Two of these drive the table of a rodless cylinder, one from each side; 40,000 a year. Distances count back from the crown, heights from the bore's axis.

The bore is 25 mm, cut by a steel belt whose underside is at 11.64. From 16.5 back the belt dips, in arcs of 75 radius, to 5 mm lower at 55. The piston must pass under it and lay it back when trailing.

A 4 mm cross pin at 61, 1 below the axis, joins it to the yoke, in a tunnel 10.6 wide that starts at 46. The piston must be free to align itself.

It carries a lip seal (root 19, 3.6 wide), a split wear ring (inner diameter 21.5, 5.8 wide; its flat lifts the belt the last of the way into its seat) and, inside, a cushion seal (outer diameter 15, 2.8 wide). A 10 mm boss enters 19 deep. Thrust is 393 N; the cushion pushes with up to 590 N.

The ramp under the belt is a curved surface that would be slow to mill 40,000 times, so the piston is die cast in A380. Only the head is turned and the pin hole drilled.

The head is 24 mm in diameter and 22 mm long at its rim. It stays 0.5 mm off the bore, and the wear ring does the guiding. A cushion bore 11.5 mm wide and 20 mm deep takes the boss with 1 mm to spare. Between the outer and inner seal grooves (19 - 15) / 2 = 2 mm of metal remains.

Behind the head, a tongue 10.3 mm wide runs into the tunnel. Its top follows the belt's path 0.3 mm lower. Pockets in both sides leave a 3 mm web and avoid a thick casting. The pin hole is 4.2 mm, so the piston can align itself; the cushion's 590 N on 4 x 10.3 mm is 14.3 MPa. A PTFE coat lets the belt slide on the ramp.

The model, in CadQuery:

```python
"""Piston. Its origin is on the bore's axis at the crown, and it runs back toward -X.

Heights in the constants count from the cylinder's floor, 19 below the axis.
BELT_BEND, PIN_X and CROWN_X count from the table's middle, 73 behind the crown.
"""

from math import cos, radians, sin, sqrt, tan
import cadquery as cq

BORE = 25
AXIS_Z = 19
EDGE = 0.4
BELT_SEAT_W = 9.1
BELT_DIP = 5
BELT_BEND = (18, 75, 14)
BELT_PLAY = 0.3  # from the belt down to the ramp
BELT_Z = AXIS_Z + sqrt(BORE**2 - BELT_SEAT_W**2) / 2
CAST_DRAFT = 2
TUNNEL_W = 10.6
PIN_X = 12
PIN_Z = 18
PIN_D = 4
PIN_PLAY = 0.2
CROWN_X, PISTON_D, PISTON_HEAD_L, PISTON_L = 73, 24, 23, 69
TONGUE_W, TONGUE_FOOT_Z, TONGUE_WEB = TUNNEL_W - 0.3, 13, 3
TONGUE_POCKET = [(-55, 15.5), (-25, 15.5), (-25, 27), (-42, 23), (-55, 22.5)]
SEAL_ROOT = 19
SEAL_GROOVE = 4.15
SEAL_X = -2
WEAR_ROOT = 21.5
WEAR_GROOVE = 6
WEAR_X = -8.5
CUSHION_BORE, CUSHION_DEPTH, CUSHION_GROOVE_D, CUSHION_GROOVE, CUSHION_X = 11.5, 20, 15, 3.15, -2


def over_ramp():
    """The room over the piston's ramp, which follows the belt, runs on as the flat of the head, and is drafted to both sides."""
    x, radius, angle = BELT_BEND
    a = radians(angle)
    straight = (BELT_DIP - 2 * radius * (1 - cos(a))) / sin(a)
    high = BELT_Z - BELT_PLAY
    low = high - BELT_DIP
    side = low - BORE / 2 * tan(radians(CAST_DRAFT))
    top = low + 2 * BELT_DIP
    r1, r2 = radius + BELT_PLAY, radius - BELT_PLAY
    origin = (-CROWN_X, 0, -AXIS_Z)
    path = (
        cq.Workplane("XZ", origin=origin)
        .moveTo(0, low)
        .lineTo(x, low)
        .tangentArcPoint((r1 * sin(a), r1 * (1 - cos(a))))
        .line(straight * cos(a), straight * sin(a))
        .tangentArcPoint((r2 * sin(a), r2 * (1 - cos(a))))
        .lineTo(CROWN_X + 1, high)
    )
    return (
        cq.Workplane("YZ", origin=origin)
        .polyline([(0, low), (BORE / 2, side), (BORE / 2, top), (-BORE / 2, top), (-BORE / 2, side)])
        .close()
        .sweep(path, transition="transformed")
    )


def piston_casting():
    """The piston before it is turned and drilled: a round head with a flat, and a tongue whose top is the belt's ramp."""
    r = PISTON_D / 2
    head = (
        cq.Workplane("XY")
        .polyline([(0, 0), (0, r), (1 - PISTON_HEAD_L, r), (-PISTON_HEAD_L - 1, 0)])
        .close()
        .revolve(360, (0, 0, 0), (1, 0, 0))
    )
    front = 1.2 - PISTON_HEAD_L
    tongue = (
        cq.Workplane("XZ", origin=(0, 0, -AXIS_Z))
        .polyline([
            (-PISTON_L + 1.5, TONGUE_FOOT_Z),
            (front, TONGUE_FOOT_Z),
            (front, BELT_Z),
            (-PISTON_L, BELT_Z),
            (-PISTON_L, TONGUE_FOOT_Z + 1.5),
        ])
        .close()
        .extrude(TONGUE_W / 2, both=True, taper=CAST_DRAFT)
    )
    outline = cq.Sketch().polygon(TONGUE_POCKET + TONGUE_POCKET[:1]).vertices().fillet(2)
    pocket = (
        cq.Workplane("XZ", origin=(0, TONGUE_W / 2, -AXIS_Z))
        .placeSketch(outline)
        .extrude((TONGUE_W - TONGUE_WEB) / 2, taper=3 * CAST_DRAFT)
    )
    return head.union(tongue).cut(over_ramp()).cut(pocket).cut(pocket.mirror("XZ"))


piston = piston_casting()
for x, root, width in ((SEAL_X, SEAL_ROOT, SEAL_GROOVE), (WEAR_X, WEAR_ROOT, WEAR_GROOVE)):
    piston = piston.cut(
        cq.Workplane("YZ", origin=(x, 0, 0)).circle(BORE).circle(root / 2).extrude(-width)
    )
piston = piston.cut(cq.Workplane("YZ").circle(CUSHION_BORE / 2).extrude(-CUSHION_DEPTH))
piston = piston.cut(
    cq.Workplane("YZ", origin=(CUSHION_X, 0, 0)).circle(CUSHION_GROOVE_D / 2).extrude(-CUSHION_GROOVE)
)
# chamfers at the crown's rim and at the cushion bore's mouth
piston = piston.cut(
    cq.Workplane("XY")
    .pushPoints([(0, PISTON_D / 2), (0, CUSHION_BORE / 2)])
    .polygon(4, 2 * EDGE)
    .revolve(360, (0, 0, 0), (1, 0, 0))
)
piston = piston.cut(
    cq.Workplane("XZ", origin=(PIN_X - CROWN_X, 0, PIN_Z - AXIS_Z))
    .circle((PIN_D + PIN_PLAY) / 2)
    .extrude(TUNNEL_W, both=True)
)

result = piston
```
